Four long bolts hold a servo motor together, squeezing its steel stator between two aluminium end brackets. Lengths count from the seat under the head.
- The seat lies at the bottom of a counterbore 9.5 wide and 6 deep. Nothing may stand above the counterbore, since the machine's face lies there.
- Clearance holes of 5.5 run for 138 mm.
- Then comes an M5 thread in cast aluminium, 14 mm deep.
- Each bolt must keep at least 2,000 N of pull, so that friction holds the motor's 18 N m peak. Paint and sealant in the joints will settle a little.
- It is tightened from the head end only.
- 80,000 a year.

Eighty thousand long, slim bolts are a job for cold heading: the head is formed in two blows and the thread rolled. The steel is 23MnB4, hardened to class 10.9.

A length of 150 mm puts 12 mm of thread into the aluminium, 2.4 diameters, and stays 2 mm short of the thread's end. The socket head is 8.5 across and 5 high, so it lies 1 mm below the face with 0.5 mm of room all round.

The shank is 4.5 mm, the blank size from which an M5 thread rolls up, so no metal is cut away. At 3 N m the bolt pulls about 3,000 N, or 210 MPa in the thread's 14.2 mm². Over 138 mm it stretches 3,000 × 138 / (15.9 × 205,000) = 0.13 mm, so a settling of 0.02 mm costs only about a sixth of the pull. The last 22 mm are threaded.

CAD program (CadQuery, mm):

```python
"""Tie bolt. A socket head bolt with its M5 thread rolled on a shank of the pitch diameter."""

import math

import cadquery as cq

TIE_L = 150
TIE_SHANK_D, TIE_THREAD_L = 4.5, 22
SOCKET_HEADS, SOCKET_DEPTH = {3: (5.5, 2.5), 4: (7, 3), 5: (8.5, 4)}, 0.55  # ISO 4762: head, key; depth in diameters


def make_cap_screw(d, length):
    """ISO 4762."""
    head, socket = SOCKET_HEADS[d]
    screw = cq.Workplane("XY").circle(head / 2).extrude(d).faces(">Z").edges().chamfer(d / 10)
    screw = screw.union(cq.Workplane("XY").circle(d / 2).extrude(-length))
    key = (
        cq.Workplane("XY")
        .workplane(offset=d)
        .polygon(6, socket / math.cos(math.pi / 6))
        .extrude(-SOCKET_DEPTH * d)
    )
    return screw.cut(key)


relief = cq.Workplane("XY").circle(5).circle(TIE_SHANK_D / 2).extrude(TIE_THREAD_L - TIE_L)
bolt = make_cap_screw(5, TIE_L).cut(relief)

result = bolt
```
